The front axle of a small robot is a 3 mm steel rod that hangs under a wooden board. Two of these parts carry it, one on each side, and the rod may turn in them.

Datum: on the board's underside, straight above the rod.

- The rod runs across, 8 mm below the board.
- The board has one pilot hole for a 3.5 mm screw, 21.5 mm behind the rod.
- A 13 mm washer on the rod bears on the outer face with 3 N. That face lies 4 mm outboard of the screw's centre.
- Load from the rod: 3 N rolling, 10 N when the robot is set down hard.
- No lubrication, indoor dust.
- Two a year.

The rod needs a dry plain bearing and the board needs a bracket. Acetal can be both in one piece, since it slides on steel without oil. For two a year I mill it from solid.

The beam is 29 mm long, 8 mm wide and 11.5 mm high. The 3.2 mm cross bore leaves 1.9 mm of wall beneath it. At 10 N the rod presses on 3 x 8 mm with 0.4 MPa, which is very little for acetal. The load pushes the beam up against the board, so the screw hardly works.

One screw would let a single beam swing. But the rod runs through both, and with 0.2 mm of play over 8 mm it holds them square to within about 1.5°. The bore's ends are chamfered 0.3 mm, so the rod threads in easily. Two more upright holes of 4.8 mm, recessed from below, run through the beam between screw and rod.

The model, in CadQuery:

```python
"""Beam. Its origin is over the rod, on the face that lies against the base."""

import cadquery as cq

CLEAR_NO6 = 3.8
SERVO_W = 20
REAR_D = 68
FRONT_D = 72
REAR_Z, FRONT_Z = REAR_D / 2, FRONT_D / 2
BASE_Z = REAR_Z + SERVO_W / 2
BEAM_L = 29
BEAM_W = 8
BEAM_H = 11.5
BEAM_NOSE, BEAM_BORE, BEAM_LEAD, BEAM_R = 4.5, 3.2, 0.3, 0.5
BEAM_SCREW_BACK, BEAM_PITCH, BEAM_HOLE, BEAM_RECESS = 21.5, 8, 4.8, (6.2, 0.8)
BEAM_HOLES = [(k * BEAM_PITCH - BEAM_SCREW_BACK, 0) for k in (1, 2)]

recesses = (
    cq.Workplane("XY", origin=(0, 0, -BEAM_H))
    .pushPoints(BEAM_HOLES)
    .circle(BEAM_RECESS[0] / 2)
    .extrude(BEAM_RECESS[1])
)
bore = (
    cq.Workplane("XZ", origin=(0, 0, FRONT_Z - BASE_Z))
    .circle(BEAM_BORE / 2)
    .extrude(BEAM_W / 2, both=True)
)

beam = (
    cq.Workplane("XY")
    .center(BEAM_NOSE - BEAM_L / 2, 0)
    .rect(BEAM_L, BEAM_W)
    .extrude(-BEAM_H)
    .edges("|Z")
    .fillet(BEAM_R)
    .faces(">Z")
    .workplane(origin=(0, 0, 0))
    .pushPoints([(-BEAM_SCREW_BACK, 0)])
    .hole(CLEAR_NO6)
    .faces(">Z")
    .workplane(origin=(0, 0, 0))
    .pushPoints(BEAM_HOLES)
    .hole(BEAM_HOLE)
    .cut(recesses)
    .cut(bore)
    .faces("<Y or >Y")
    .edges("%CIRCLE")
    .chamfer(BEAM_LEAD)
)

result = beam
```
